Under the cargo floor of a delivery robot lie its main switch, fuses and battery clamp. We need the lid over them.

- The opening is 270 x 190 mm with 12 mm corner radii; its centre is the datum.
- The lid lies on a flat rubber gasket 2 mm thick, on the plastic floor.
- M5 nuts are waiting 100 mm to each side of the centre along the length, and 106 mm across.
- Goods of up to 60 kg stand on it, perhaps all of that on the lid.
- It leaves the hold through a mouth of 331 x 276 mm.
- The highest thing below, a cable, is about 10 mm under the lid.
- Spilt drinks and wet crates are normal.
- Staff open it with a hex key. 50 a year.

A flat plate is enough, so I laser-cut it from 3 mm 5052, which needs no coating in a wet hold.

It overlaps the opening by 20 mm all round. That makes 310 x 230 mm with 32 mm corners: wide enough for a gasket and for the screws, 11 mm outside the opening, and still small enough to go out through the mouth.

For strength I take it as a strip over the 190 mm span: 600 N x 190 / 8 = 14,250 N mm over 270 x 3²/6 = 405 mm³ is 35 MPa. It sags by a little over 1 mm, well clear of the cable below.

Four 5.5 mm holes take the screws. They all lie on the long edges, so the gasket is pressed least in the middle of the short ones. If a spill test shows a leak, it will be there.

CAD program (CadQuery, mm):

```python
"""Battery hatch."""

import cadquery as cq

DECK_T = 3
HATCH = (270, 190)
HATCH_LAP = 20
HATCH_SCREWS = [(x, y) for x in (-100, 100) for y in (-106, 106)]

result = (
    cq.Workplane("XY")
    .rect(HATCH[0] + 2 * HATCH_LAP, HATCH[1] + 2 * HATCH_LAP)
    .extrude(DECK_T)
    .edges("|Z")
    .fillet(12 + HATCH_LAP)
    .faces(">Z")
    .workplane(origin=(0, 0, DECK_T))
    .pushPoints(HATCH_SCREWS)
    .hole(5.5)
)
```
